A small universal motor drives a laboratory mixer's probe. We need the piece that extends its shaft forward to the coupling. Positions run from the front face of the front ball bearing.

- Motor shaft: 5.00 mm, ending 5.5 mm behind the datum. The fan's face is 16.5 mm behind.
- Bearing: 8 x 16 x 5 mm. The fan's sleeve, 8.06 mm inside at its narrowest, pushes it forward.
- From 1.5 to 28 mm ahead, the part spins in a hole 10.8 mm at its narrowest.
- Its front end, 41 mm ahead, takes a loose 3.9 mm square link, 6.3 mm deep.
- An M10 x 0.75 nut seats on that end. Its first 1.5 mm is a plain 9.25 mm bore, and the next 8 mm is thread.
- A 3 mm radial lock pin, 7 mm ahead, stops 3.1 mm from the axis and holds against 0.7 N·m at the nut.
- Speed 35,000 rpm; 0.34 N·m in a jam.
- Water and ethanol may splash it.
- Yearly need: 5,000.

At 35,000 rpm everything here has to run true, so the spindle is turned from bar and its bearing seat is ground to 8.005 mm. Stainless 303 cuts cleanly for the fine thread and the broached socket, and stands the splashes.

The bearing sits against the shoulder of the 10 mm body, with a relief in the corner so that it seats square. The rear bore is 4.985 mm and grips the motor shaft by 0.015 mm. The shaft ends behind the bearing, so pressing it in does not swell the seat.

The 3.6 mm lock hole goes right through. The pin finds it every half turn, and the spindle stays balanced. A blind hole 2 mm deep would leave 0.16 g missing 4 mm off the axis, or more than 8 N at full speed.

In front, a 4.2 mm square leaves the link 0.3 mm of play. It is drilled 4.3 mm first, so the broach cuts only corners, with 1.5 mm beyond for chips. A plain 9.23 mm end centres the nut. At 9.15 mm it would have 0.1 mm of play in the 9.25 mm bore. The nut weighs about 8.4 g and could then sit 0.05 mm off the axis, which is about 6 N at full speed. The 9.23 mm end leaves 0.01 mm and about 1 N. The nut's thread has to pass over this end, and a standard one may be as narrow as 9.19 mm inside. The nut's designer is therefore asked to bore it to 9.25 mm as well.

CAD program (CadQuery, mm):

```python
"""Spindle. Its front end is at z = 0 and z runs back, so the bearing's front face is at z = 41.

The X values run back from a point 17 mm ahead of that face.
"""

import math
import cadquery as cq

LOCK_X = 10
FRONT_X = 17
FAN_X = 33.5
SPINDLE_X, SPINDLE_D, LOCK_HOLE = -24, 10, 3.6
NUT_CORE = 9.25  # the nut's bore; the spindle's plain end is 0.02 smaller and centres it
THREAD_Z = 3.5
THREAD_END = 10
SPINDLE_L, SEAT, SEAT_D, SEAT_L = FAN_X - SPINDLE_X, FRONT_X - SPINDLE_X, 8.005, 5.5
ARMATURE_FIT, ARMATURE_DEEP, ARMATURE_DRILL, ARMATURE_MOUTH = 4.985, 11.5, 4.8, 5.4
SPINDLE = [(NUT_CORE - 0.5, 0), (NUT_CORE - 0.02, 0.2), (NUT_CORE - 0.02, THREAD_Z), (SPINDLE_D, THREAD_Z + 0.5), (SPINDLE_D, SEAT), (SEAT_D, SEAT),
           (SEAT_D, SEAT + SEAT_L), (7.8, SEAT + SEAT_L + 0.5), (7.8, SPINDLE_L - 0.3), (7.2, SPINDLE_L)]
SPINDLE_GROOVES = [(8.9, THREAD_END, 1.5), (7.6, SEAT, 1)]  # diameter, z, width
TAN30, POINT = math.tan(math.radians(30)), math.tan(math.radians(31))  # lead-in, drill's point
SOCKET, SOCKET_DRILL, SOCKET_L, CHIP_ROOM = 4.2, 4.3, 6.5, 1.5  # the square socket for the link


def turned(outside, inside, grooves=()):
    """A round piece about z from its outlines, less its grooves."""
    piece = (
        cq.Workplane("XZ")
        .polyline([(d / 2, z) for d, z in outside + inside[::-1]])
        .close()
        .revolve(360, (0, 0, 0), (0, 1, 0))
    )
    for d, z, width in grooves:
        piece = piece.cut(cq.Workplane("XY", origin=(0, 0, z)).circle(SPINDLE_D).circle(d / 2).extrude(width))
    return piece


def led_in(d, mouth, z):
    """The end of a bore that opens at z in a 60 degree cone."""
    return [(d, z - (mouth - d) / 2 / TAN30), (mouth, z)]


front, rear = SOCKET_L + CHIP_ROOM, SPINDLE_L - ARMATURE_DEEP
bores = [(SOCKET_DRILL, 0), (SOCKET_DRILL, front), (0, front + SOCKET_DRILL / 2 * POINT),
         (0, rear - 0.5 - ARMATURE_DRILL / 2 * POINT), (ARMATURE_DRILL, rear - 0.5), (ARMATURE_DRILL, rear),
         (ARMATURE_FIT, rear), *led_in(ARMATURE_FIT, ARMATURE_MOUTH, SPINDLE_L)]

socket = cq.Workplane("XY").rect(SOCKET, SOCKET).extrude(SOCKET_L)
lock_hole = (
    cq.Workplane("YZ", origin=(0, 0, LOCK_X - SPINDLE_X))
    .circle(LOCK_HOLE / 2)
    .extrude(SPINDLE_D / 2 + 1, both=True)
)

result = turned(SPINDLE, bores, SPINDLE_GROOVES).cut(socket).cut(lock_hole)
```
